A robot's plastic lower cover hangs below its steel chassis plate, and this part holds one corner of it. The plate's underside is 89.3 mm above the cover's inner floor. From above, an M6 screw passes the plate and reaches 10.5 mm below it; from underneath, another M6 reaches 9.7 mm above the cover's floor. A kick against the cover may put 200 N sideways on the lower end. We need 400 a year, four for each robot.

Two M6 screws on one line, 89.3 mm between the faces: a plain round bar with a thread in each end does it. Sawing and tapping need no tooling.

The bar is 15.9 mm aluminium 6061-T6. The kick bends it with 200 x 89.3 = 17.9 N m at the plate. With a section modulus of 393 mm³ that is 45 MPa, far below yield. The same moment loads the upper screw with 17.9 / 0.0079 = 2.3 kN, which a tightened M6 holds. Both ends are tapped 13 mm deep and drilled 16 mm, so neither screw bottoms. With both ends alike, it can't be fitted the wrong way round.

The model, in FreeCAD:

```python
"""Skirt pillar."""

import FreeCAD as App
import Part
from FreeCAD import Vector

WALL = 2.7  # the plastic cover's wall, formed from a sheet of about 4
SKIRT_Z = 30
FRAME_Z = 122
PILLAR_D = 15.875
PILLAR_THREAD = 13
SKIRT_PILLAR_L = FRAME_Z - SKIRT_Z - WALL

pillar = Part.makeCylinder(PILLAR_D / 2, SKIRT_PILLAR_L)
for end, inward in (
    (Vector(0, 0, SKIRT_PILLAR_L), Vector(0, 0, -1)),
    (Vector(0, 0, 0), Vector(0, 0, 1)),
):
    pillar = pillar.cut(Part.makeCylinder(3, PILLAR_THREAD, end, inward))
    pillar = pillar.cut(Part.makeCylinder(2.5, PILLAR_THREAD + 3, end, inward))

result = pillar
Part.show(result)
```
